- Carries the propeller of an oil-filled underwater thruster and takes its torque from a planetary gearbox.
- Datum: the propeller-side face of a double-row bearing, 10 x 22 x 10 mm. Positive is toward the propeller.
- Gearbox carrier: a bore of 8.2 mm with two flats 6.2 mm apart, from −49.5 to −40.2. It floats by 0.2 mm.
- Double-lip rubber seal for a 10 mm shaft, from +8 to +15, with oil inside and sea outside.
- Propeller: driven by a cross pin of 3 x 20 mm at +20, held by an M5 screw into the shaft's end. Its bore ends at +44.
- Torque 2 N m, 3 N m at peak. Thrust 130 N either way. 3,000 rpm.
- 48 a year.

One end runs in oil and the other in the sea, so the shaft is 316, turned from bar. That steel is soft under a seal lip, so the seal's track is ground without lead and hard-chromed.

The drive end is 8 mm with two flats 6 mm apart. Even counted as a 6 mm round, it sees 71 MPa at 3 N m. A 12 mm collar stands on the gearbox side of the bearing and takes reverse thrust. A groove 8 mm across on the other side holds a clip, which takes the thrust ahead. From there outward the shaft is 9.94 mm, so that bearing, seal and propeller slide over it. The edges of the shaft's end and of the pin's hole would cut the seal's lips on the way, so the seal goes on over a thin tapered sleeve, before the pin.

The pin's hole is reamed 3 mm. The M5 thread is 13 mm deep, and its drill stops short of the pin's hole. The shaft ends 0.5 mm before the floor of the propeller's bore, so the screw pulls on the propeller and not on the shaft's end.

The part in build123d (millimetres):

```python
"""Propeller shaft. The brief's datum, the bearing's propeller-side face, lies at z = -4 here."""

import math
from typing import NamedTuple
from build123d import *

def sin(degrees):
    return math.sin(math.radians(degrees))


def cos(degrees):
    return math.cos(math.radians(degrees))


DOWN = (0, 0, -1)
COARSE = {2: 0.4, 2.5: 0.45, 3: 0.5, 4: 0.7, 5: 0.8, 6: 1, 8: 1.25, 10: 1.5}  # ISO 261 pitches
LEAD_IN = 0.5
PLAY = 0.06  # off the shaft's diameter, from the clip's groove outward
THRUST_BEARING, THRUST_Z = (10, 22, 10), -4  # 3900
SHAFT_D = 10
DRIVE_END_D, DRIVE_END_Z0, DRIVE_END_Z1, DRIVE_FLAT = 8, -53, -43, 1
COLLAR_D = 12
COLLAR_L = 2
CLIP_D = 8
CLIP_T = 1
PROP_SHAFT_END = 39.5
DRIVE_PIN_D = 3
DRIVE_PIN_Z = 16


def cut(size=LEAD_IN):
    return chamfer, size


def outline(points, plane=Plane.XY):
    """A closed outline; a third item on a point breaks or rounds that corner."""
    turn = sum(a[0] * b[1] - b[0] * a[1] for a, b in zip(points, points[1:] + points[:1]))
    with BuildSketch(plane) as sketch:
        Polygon(*[p[:2] for p in (points if turn > 0 else points[::-1])], align=None)
        for x, y, *edge in points:
            for treat, size in edge:
                treat(sketch.vertices().sort_by_distance((x, y, 0))[0], size)
    return sketch.sketch


def half_section(points):
    """The half section of a round piece, from (diameter, z) points."""
    return outline([(d / 2, *rest) for d, *rest in points], Plane.XZ)


class Bore(NamedTuple):
    """A drilled hole: its mouth, its way, and its depth at full diameter."""

    at: tuple
    along: tuple
    d: float
    depth: float
    thread: float = 0
    pitch: float = 0
    sink: float = 0
    reamed: bool = False


def tapped(at, along, d, thread, depth=None, pitch=None):
    pitch = pitch or COARSE[d]
    return Bore(at, along, d, depth or thread + 3 * pitch, thread, pitch)


def holes(bores):
    """The rooms that these holes take, each with its drill's point."""
    rooms = []
    for b in bores:
        core = b.d - b.pitch if b.depth > b.thread else b.d
        mouth = [(b.sink, 1), (b.sink, 0), (b.d, (b.d - b.sink) / 2)] if b.sink else [(b.d, 0)]
        step = [(b.d, -b.thread), (core, -b.thread)] if core < b.d else []
        points = [(0, mouth[0][1]), *mouth, *step, (core, -b.depth), (0, -b.depth - 0.3 * core)]
        face = Face(Wire.make_polygon([(d / 2, 0, z) for d, z in points]))
        rooms.append(Solid.revolve(face, 360, Axis.Z).moved(Plane(b.at, z_dir=-Vector(b.along)).location))
    return rooms


def radial(radius, angle, z):
    """Mouth and way of a hole that is drilled toward the z axis."""
    return (radius * cos(angle), radius * sin(angle), z), (-cos(angle), -sin(angle), 0)


def shaft_flat(d, depth, z0, z1):
    with BuildPart() as part:
        with Locations((d / 2 - depth, 0, min(z0, z1))):
            Box(d, 2 * d, abs(z1 - z0), align=(Align.MIN, Align.CENTER, Align.MIN))
    return part.part


THRUST_FRONT = THRUST_Z - THRUST_BEARING[2]
DRIVE_PIN_HOLE = Bore(*radial(SHAFT_D / 2, 0, DRIVE_PIN_Z), DRIVE_PIN_D, SHAFT_D, reamed=True)
PROP_SCREW_HOLE = tapped((0, 0, PROP_SHAFT_END), DOWN, 5, 13)
TRACK_START, TRACK_D = THRUST_Z + CLIP_T + 0.05, SHAFT_D - PLAY

with BuildPart() as part:
    revolve(half_section([
        (0, DRIVE_END_Z0), (DRIVE_END_D, DRIVE_END_Z0, cut()), (DRIVE_END_D, DRIVE_END_Z1), (SHAFT_D, DRIVE_END_Z1, cut()), (SHAFT_D, THRUST_FRONT - COLLAR_L),
        (COLLAR_D, THRUST_FRONT - COLLAR_L), (COLLAR_D, THRUST_FRONT), (SHAFT_D, THRUST_FRONT), (SHAFT_D, THRUST_Z), (CLIP_D, THRUST_Z), (CLIP_D, TRACK_START),
        (TRACK_D, TRACK_START), (TRACK_D, PROP_SHAFT_END, cut()), (0, PROP_SHAFT_END)]))
    with PolarLocations(0, 2):
        add(shaft_flat(DRIVE_END_D, DRIVE_FLAT, DRIVE_END_Z0, DRIVE_END_Z1 - 1), mode=Mode.SUBTRACT)
    add(holes([DRIVE_PIN_HOLE, PROP_SCREW_HOLE]), mode=Mode.SUBTRACT)

result = part.part
```
